One sheet of the stator stack in a 5,000 rpm servo motor with eight poles. Angles are about the bore's centre, from the middle of one tooth.

- Twelve teeth, each carrying a coil of 72 turns, 0.67 mm over the enamel
- A 2 mm winding needle enters each slot past 0.25 mm of insulation a side; 2.4 mm stays free between neighbouring coils
- Rotor 37 mm across, 0.5 mm of air all round, about 0.9 T in the gap
- Aluminium housing bored to 78 mm, shrunk on; it must still grip at 115 °C
- Two 3 mm pins in the housing at 180°, their tips 37.7 mm from the centre
- Plastic pegs, 2.1 mm at the root, at ±60° on a 36.2 mm radius
- Stack length 51.8 mm; torque up to 7.91 N m
- 2.96 million a year

The field alternates at 333 Hz, so the sheet is thin: 0.35 mm M270-35A, stamped in a progressive die from strip with bonding varnish.

The gap sets the bore at 38 mm. Each tooth gathers flux from 9.9 mm of bore, so at 5.8 mm wide it runs at about 0.9 × 9.9 / 5.8 = 1.5 T. The yoke is 3.9 mm at its thinnest between teeth, well over the half tooth or so that it has to carry. Parallel teeth let the coils lie square. The slots leave about 36 mm² for a coil side, against 72 × 0.67² = 32.

The mouth is 2.8 mm: needle, two layers of insulation and 0.3 to spare. The outside is 78.15 mm. At 115 °C the aluminium outgrows the steel by about 0.085 mm, which leaves 0.065 of grip. A 3.1 mm key slot with its floor at 37.4 clears the pins, and two 2.2 mm holes take the pegs.

The model, in CadQuery:

```python
"""Stator lamination."""

import math
import cadquery as cq

TEETH = 12
SHEET = 0.35
STATOR_D, STATOR_BORE, SHRINK_FIT = 78, 38, 0.15  # the housing, shrunk on at 180 C, grips up to 185 C and runs at 115 C at most
TOOTH_W, TIP_AT, YOKE_AT, SLOT_MOUTH, SLOT_R = 5.8, 20.6, 34, 2.8, 0.5
KEY_SLOT_W, KEY_SLOT_AT = 3.1, 37.4
PEG_AT = 36.2
PEG_ANGLES = (-60, 60)
PEG_HOLE = 2.2
TOOTH_ANGLE = 360 / TEETH


def polar(radius, degrees):
    return radius * math.cos(math.radians(degrees)), radius * math.sin(math.radians(degrees))


def outline(corners):
    """A sketch through corners (u, v) or (u, v, corner radius)."""
    points = [c[:2] for c in corners]
    sketch = cq.Sketch().polygon(points + points[:1])
    for u, v, radius in (c for c in corners if len(c) == 3):
        sketch = sketch.vertices(cq.selectors.NearestToPointSelector((u, v, 0))).fillet(radius).reset()
    return sketch


def slot_wall(inset, gap):
    """One side of the slot that lies about +X, inset from the iron: under the tooth's tip from the edge of a middle gap, and along the tooth to the yoke."""
    half = math.radians(TOOTH_ANGLE / 2)
    lip = ((TIP_AT + inset) * math.sin(half) - gap / 2) / math.cos(half)
    corners = [(TIP_AT + inset, lip), (TIP_AT + inset, TOOTH_W / 2 + inset), (YOKE_AT - inset, TOOTH_W / 2 + inset)]
    turned = [(x * math.cos(half) + y * math.sin(half), y * math.cos(half) - x * math.sin(half)) for x, y in corners]
    return turned, ((YOKE_AT - inset) / math.cos(half), 0)


def slot_corners():
    """The outline of that slot, with its mouth running into the bore."""
    (mouth, tip, root), middle = slot_wall(0, SLOT_MOUTH)
    side = [(STATOR_BORE / 2 - 1, mouth[1]), mouth, (*tip, SLOT_R), (*root, SLOT_R)]
    return side + [(*middle, SLOT_R)] + [(c[0], -c[1], *c[2:]) for c in reversed(side)]


def key_slot_corners():
    out = STATOR_D / 2 + 0.4
    return [(-out, -KEY_SLOT_W / 2), (-KEY_SLOT_AT, -KEY_SLOT_W / 2, 0.3), (-KEY_SLOT_AT, KEY_SLOT_W / 2, 0.3), (-out, KEY_SLOT_W / 2)]


PEGS = [polar(PEG_AT, angle) for angle in PEG_ANGLES]

lamination = (
    cq.Workplane("XY")
    .circle((STATOR_D + SHRINK_FIT) / 2)
    .circle(STATOR_BORE / 2)
    .extrude(SHEET)
)

slot = cq.Workplane("XY").placeSketch(outline(slot_corners())).extrude(SHEET)
for i in range(TEETH):
    lamination = lamination.cut(slot.rotate((0, 0, 0), (0, 0, 1), (i + 0.5) * TOOTH_ANGLE))

key_slot = cq.Workplane("XY").placeSketch(outline(key_slot_corners())).extrude(SHEET)
lamination = lamination.cut(key_slot)

lamination = (
    lamination.faces(">Z")
    .workplane(origin=(0, 0, 0))
    .pushPoints(PEGS)
    .hole(PEG_HOLE)
)

result = lamination
```
